A vacuum furnace cools its quench gas in a level, round vessel, and this is the vessel's cylindrical wall. Measured along the vessel from the common axis of two opposite duct pipes (165.1 mm outside, 6.35 mm wall), a dished head 736.6 mm across and 6.35 mm thick joins at 225 mm, and a flange ring 762 mm across with a 600 mm mouth joins at −165 mm; a finned core 300 mm square slides in through that mouth, and an upright partition meets the wall at top and bottom. A 114.3 mm pipe below, 239 mm toward the inlet and at −92 mm, carries the cooler's estimated 310 kg, while a hoop from 128 to 153 mm and two hose clips at 180 mm sit outside. The vessel sees full vacuum and 1.3 bar gauge; 12 are built a year.

For 12 vessels a year a rolled and seam-welded plate needs no tooling. The plate is P355, a pressure vessel steel that welds readily to head, ring and pipes.

The outside is 736.6 mm, to meet the head's edge. Beside the 300 mm core this leaves 212 mm on each side, where the gas can spread from the pipe over the fins. The length is 225 + 165 = 390 mm.

The wall is 6.35 mm, like the head and the duct pipes, so the welds join equal thicknesses. Pressure would allow less. At 1.3 bar the plain wall sees 0.13 × 362 / 6.35 = 7.4 MPa. Under vacuum, a plain cylinder of these sizes buckles at about 2.42E(t/D)^2.5 / 0.93(L/D − 0.45√(t/D)) = 7.7 MPa, against 0.1. The wall would yield sooner, at about 355 × 6.35 / 365 = 6.2 MPa, which is still some 60 times the load.

The two duct openings are bored after rolling. Cut in the flat, they would be pulled out of round by the rolls.

The plate's seam lies 45° from the top, toward the outlet. At the very top, where the partition meets the wall, its inner bead would hold the partition off. Here it is 200 mm or more from both the partition and the opening.

The part in FreeCAD (millimetres):

```python
"""Cooler shell, drawn on end: z runs along the level vessel to the head, x to the inlet, and y is up."""

import FreeCAD as App
import Part
from FreeCAD import Vector

T6 = 6.35
DUCT_D = 165.1
COOLER_D = 736.6
COOLER_FRONT = 225
COOLER_BACK = -165
X = Vector(1, 0, 0)


def ring(outer, inner, z0, z1):
    base = Vector(0, 0, z0)
    section = Part.makeCylinder(outer / 2, z1 - z0, base)
    return section.cut(Part.makeCylinder(inner / 2, z1 - z0, base))


shell = ring(COOLER_D, COOLER_D - 2 * T6, COOLER_BACK, COOLER_FRONT)
# Turn the seam away from the duct holes and the partition, to 45 degrees from the top on the outlet side
shell.rotate(Vector(0, 0, 0), Vector(0, 0, 1), 135)
shell = shell.cut(Part.makeCylinder(DUCT_D / 2, 2 * COOLER_D, Vector(-COOLER_D, 0, 0), X))

result = shell
Part.show(result)
```
